If a walking robot loses power, it sinks to the floor, and a bent knee may touch first. This part protects the elbow of the shank and lets it slide outward over concrete until the body rests.

- Elbow: aluminium, 20 mm thick, with 3 mm rounded edges. Its outer edge has a radius of 12.5 mm about the elbow's centre.
- From there one flank runs parallel to the shank, the other toward a lever, with 145° between the two directions. The lever's pin is 89 mm from the elbow's centre, and the lever narrows evenly to a radius of 10 mm about it; that end must stay free.
- Landing: up to 440 N on one knee, at about 0.6 m/s.
- It wears, and must be replaceable without working on the shank.
- 60 a year, plus spares. No tooling budget.

Bare aluminium would dig into concrete and score, so the elbow gets a nylon shoe. Its inside has to follow a bend with rounded edges. Printing PA12 powder makes that shape without a mould, which 60 a year wouldn't repay.

The sole is 3 mm thick and runs round the bend and along both flanks, 50 mm straight across its ends, so it meets the floor over a range of knee angles. It ends well short of the lever's pin.

Two cheeks, 1.4 mm thick, lap about 13 mm over the sides at the bend. They keep the shoe from being pushed off sideways and give the glue its area, with 0.1 mm of room on each side. The outer edges are rounded by 4.5 mm, so that they ride over grit. A worn shoe is prised off and a new one glued on; the shank needs no holes.

The model, in build123d:

```python
"""Knee skid. A shoe on the shank's elbow. If the robot sinks with a foot inboard of its hip, the knee lands on it and slides out until the rest feet bear.

The knee pin lies along z at the origin, and x runs with the shank; the elbow's centre is at (-24, -25).
"""

import math
from build123d import *

LEVER = 100
SHANK_OFFSET = 25  # from the knee pin to the axis of the shank's tube
LEVER_ANGLE = 165  # from the shank's tube
TUBE_BOND = 0.2
HEAD_T = 20
HEAD_ROUND = 3
ELBOW_X = -24
LEVER_TIP = 10
SHANK_D = 25
FLARE_X = (41, 52)
SKID, SKID_T, SKID_CHEEK = (50, 17), 3, 1.5


def polar(radius, angle):
    return radius * math.cos(math.radians(angle)), radius * math.sin(math.radians(angle))


def outline(*circles):
    """The face inside a belt that runs anticlockwise round circles (x, y, radius); a negative radius is a hollow."""
    normals = []
    for (x0, y0, r0), (x1, y1, r1) in zip(circles, circles[1:] + circles[:1]):
        normals.append(math.atan2(y1 - y0, x1 - x0) - math.acos((r0 - r1) / math.hypot(x1 - x0, y1 - y0)))

    def rim(circle, angle):
        return circle[0] + circle[2] * math.cos(angle), circle[1] + circle[2] * math.sin(angle)

    edges = []
    for k, circle in enumerate(circles):
        start, end = normals[k - 1], normals[k]
        turn = (end - start) % math.tau - (math.tau if circle[2] < 0 else 0)
        if circle[2]:
            edges.append(Edge.make_three_point_arc(rim(circle, start), rim(circle, start + turn / 2), rim(circle, end)))
        edges.append(Edge.make_line(rim(circle, end), rim(circles[(k + 1) % len(circles)], end)))
    return Face(Wire(edges))


LEVER_PIN = polar(LEVER, LEVER_ANGLE)
LEVER_SLANT = math.degrees(math.atan2(LEVER_PIN[1] + SHANK_OFFSET, LEVER_PIN[0] - ELBOW_X))


def elbow_side(margin):
    half = SHANK_D / 2 + margin
    return outline((*LEVER_PIN, LEVER_TIP + margin), (ELBOW_X, -SHANK_OFFSET, half), (FLARE_X[0], -SHANK_OFFSET, half))


with BuildPart() as elbow:
    extrude(elbow_side(0), (HEAD_T + TUBE_BOND) / 2, both=True)
    fillet(elbow.edges().filter_by(Plane.XY), HEAD_ROUND)
with BuildPart() as skid:
    extrude(elbow_side(SKID_T), HEAD_T / 2 + SKID_CHEEK, both=True)
    fillet(skid.edges().filter_by(Plane.XY), HEAD_ROUND + SKID_CHEEK)
    add(elbow.part, mode=Mode.SUBTRACT)
    with BuildSketch(), Locations(Pos(ELBOW_X, -SHANK_OFFSET) * Rot(0, 0, LEVER_SLANT / 2 - 90) * Pos(0, -SHANK_D / 2 - SKID_T - 1)):
        RectangleRounded(*SKID, 2, align=(Align.CENTER, Align.MIN))
    extrude(amount=HEAD_T, both=True, mode=Mode.INTERSECT)

result = skid.part
```
